- What it does: closes the back of a hollow, arch-shaped lamp yoke, so that the two supply wires inside are out of sight and the arm wipes clean.
- Datum: the yoke's flat rear rim is the plane z = 0; x = 0 is its middle, y = 0 the tilt axis.
- The rim lies between two half ellipses centred at y = 40: inner half axes 108.6 and 80 mm, outer 124 and 103 mm. Straight legs run down from them to hubs of 20 mm radius on the tilt axis.
- A round neck of 20 mm radius rises through the crown.
- Zigzag ribs cross the yoke's channel, flush with its rim. The two wires, 1.5 mm each, therefore run behind the rim, along the arch's inner edge.
- M3 threads, 7 mm deep from the rim, at (±95.6, 95.4) and (±36.8, 131.1). Pan heads are 5.5 mm across.
- The yoke's front is 14 mm deep at the hubs and 22 mm at the crown; the back should match it.
- Carries no load beyond handling. Disinfectant daily. 8,000 a year.

With no load to carry, this is a skin, and white ABS moulded in a plain two-plate tool does the job. The wall is 2 mm.

The outside repeats the yoke's own section, 14 mm deep at the hubs and 22 mm at the crown, so the two halves read as one arm. The inside is hollow, because the wires run here, behind the ribs that cross the yoke's channel.

Four bosses stand over the threads, each tied to the outer band by a short rib. A 6.4 mm well sinks the screw head and leaves a 2.5 mm floor on the rim. An M3 x 8 screw then has 5.5 mm in the metal. The wells and bosses are drafted along the pull.

Left open, the four wells are about 13 to 18 mm deep, no cloth reaches their floors, and the arm doesn't wipe clean. So each is closed, once its screw is in, by a soft silicone push-in plug with its top shaped to the skin. The plug's upper 6 mm is 7 mm across, which the drafted well squeezes by 0.3 to 0.5 mm. Below that, a 5 mm stem stands on the screw's head, which is 2.4 mm high, so wiping can't push the plug in. From head to skin, the two lower wells take plugs 11 mm long and the two upper ones 15.4 mm, measured on the axis. A thin nylon line laid beside the plug lets the air out as it goes in, and is then pulled out.

The edge is cut back 0.3 mm round hubs and neck, so the cover seats on the rim and not on them.

The part in CadQuery (millimetres):

```python
"""Yoke cover. Closes the wire channel from behind"""

from math import cos, radians, sin, tan
import cadquery as cq

clear_d = 3.4
well_d = 6.4  # closed by a silicone plug, 7 across, that stands on the screw's head
well_floor = 2.5
arch_outer, arch_inner, arch_y = (124, 103), (108.6, 80), 40
arch_depth = (14, 22)  # half depth at the hubs and at the crown
yoke_cover_wall = 2
yoke_screw_angles = (36, 72, 108, 144)
hub_r = 20
neck_r = 20


def taper(d, z0, z1, angle=0.5):
    """A drafted boss or core pin, d across at z0 and growing toward z1."""
    height = z1 - z0
    return cq.Solid.makeCone(d / 2, d / 2 + height * tan(radians(angle)), height, cq.Vector(0, 0, z0))


def rib(x, y, w, h, height=35, angle=0.5):
    """A drafted rib, w by h on the parting and growing toward its root."""
    g = height * tan(radians(angle))
    return (
        cq.Workplane("XY")
        .wedge(w, height, h, -g, -g, w + g, h + g, centered=(True, False, True))
        .rotate((0, 0, 0), (1, 0, 0), 90)
        .translate((x, y, 0))
    )


def arch_station(angle, drop=0):
    """A section of the arch: its plane (x from the inner edge outward, y along the depth), width and depth."""
    c, s = cos(radians(angle)), sin(radians(angle))
    inner, outer = (cq.Vector(a * c, arch_y + b * s - drop, 0) for a, b in (arch_inner, arch_outer))
    across = outer - inner
    plane = cq.Plane(inner, across, across.cross(cq.Vector(0, 0, 1)))
    return plane, across.Length, arch_depth[0] + (arch_depth[1] - arch_depth[0]) * s * s


def arch(inset=0):
    """One half of the arch: a flat outer band, a narrow ridge, and a belly that rounds to the inner edge."""
    stations = [
        *[(0, drop) for drop in (64, 48, 32, 16)],
        *[(a, 0) for a in range(0, 181, 9)],
        *[(180, drop) for drop in (16, 32, 48, 64)],
    ]
    sections = []
    for angle, drop in stations:
        plane, w, d = arch_station(angle, drop)
        t, top = inset, d - inset
        section = (
            cq.Workplane(plane)
            .moveTo(t, 0)
            .bezier([
                (t, 0),
                (t + 0.03 * d, 0.5 * d - 0.6 * t),
                (w - 9 + 0.2 * t, top - 1.2 - 0.1 * t),
                (w - 5.5, top - 0.3),
            ])
            .bezier([
                (w - 5.5, top - 0.3),
                (w - 3.5 - 0.4 * t, top + 0.2 - 0.08 * t),
                (w - 1.3 - t, top + 0.2 - 0.2 * t),
                (w - 1.1 - t, top - 2),
            ])
            .lineTo(w - t, 0)
            .close()
        )
        sections.append(section.val())
    above_hubs = cq.Workplane("XY").box(300, 200, 100, centered=(True, False, True)).translate((0, 8 - inset, 0))
    return cq.Workplane(obj=cq.Solid.makeLoft(sections)).intersect(above_hubs)


def yoke_screws():
    """Where the cover's screws stand, with x pointing to the outer band"""
    return [
        cq.Location(cq.Plane(plane.toWorldCoords((w - 7, 0)), plane.xDir, (0, 0, 1)))
        for plane, w, _ in map(arch_station, yoke_screw_angles)
    ]


def yoke_bosses(d, inset):
    """Screw bosses, each tied to the outer band"""
    boss = cq.Workplane(obj=taper(d, 0, 25, 1.5)).union(rib(4, 0, 6, d - 3, 25, 1.5)).val()
    bosses = cq.Workplane("XY").pushPoints(yoke_screws()).eachpoint(lambda place: boss.moved(place), combine=True)
    return bosses.intersect(arch(inset))


def yoke_cover_ends():
    """The room that hubs and neck take out of the cover."""
    hubs = cq.Workplane("YZ", origin=(-150, 0, 0)).circle(hub_r + 0.3).extrude(300)
    neck = cq.Workplane("XZ", origin=(0, arch_y + arch_outer[1] - 5, 0)).circle(neck_r + 0.3).extrude(-30)
    return hubs, neck


hubs, neck = yoke_cover_ends()
well = taper(well_d, well_floor, 30)
wells = cq.Workplane("XY").pushPoints(yoke_screws()).eachpoint(lambda place: well.moved(place), combine=True)
screw_holes = cq.Workplane("XY").pushPoints(yoke_screws()).circle(clear_d / 2).extrude(well_floor)

result = (
    arch()
    .cut(arch(yoke_cover_wall))
    .union(yoke_bosses(well_d + 2.8, yoke_cover_wall / 2))
    .cut(hubs)
    .cut(neck)
    .cut(wells)
    .cut(screw_holes)
)
```
